In a petrol pump, a spring pulls the plunger outward. When the pump is off the engine, something in the plunger's holder must stop it.

Datum: a shoulder in the holder, facing the plunger's head.
- The holder's pocket is 15 mm in diameter (JS6) for 3 mm in front of the shoulder, then opens to 15.4 mm. Behind the shoulder is a 13 mm bore with a soft rod seal.
- The plunger has an 8.99 mm head and an 8 mm stem. Its step must stop 3 mm in front of the shoulder.
- Load: 73 N toward the shoulder, at rest.
- The part also keeps the seal in its bore while the stem slides through. It must not come loose during assembly or running.
- Surroundings: petrol, -30 to 120 °C.
- Quantity: 300,000 a year.

The spring load runs into the shoulder, so the fit in the pocket only has to keep the ring and the seal in place. A plain ring does both.

It is 3 mm long, which puts the plunger's step where it is wanted. The outside is 15.03 mm (js6), a press of 0.019 to 0.041 mm in the pocket. The 8.3 mm bore clears the stem by 0.15 mm a side and still catches the step over 0.35 mm all round. That is 9.4 mm², so 73 N makes 8 MPa.

The material is 420 stainless bar bought quenched and tempered, so the ring is finished by turning and tumbling, with no later hardening to move the press diameter. Both outer edges have 0.3 mm chamfers, so it can go in either way round.

CAD program (CadQuery, mm):

```python
"""Stop ring."""

import cadquery as cq

PRESS = 0.03
EDGE = 0.3
STEM_HOLE = 8.3
STOP_D = 15
STOP_L = 3


result = (
    cq.Workplane("XY")
    .circle((STOP_D + PRESS) / 2)
    .extrude(STOP_L)
    .edges("%CIRCLE")
    .chamfer(EDGE)
    .faces(">Z")
    .workplane(origin=(0, 0, STOP_L))
    .hole(STEM_HOLE)
)
```
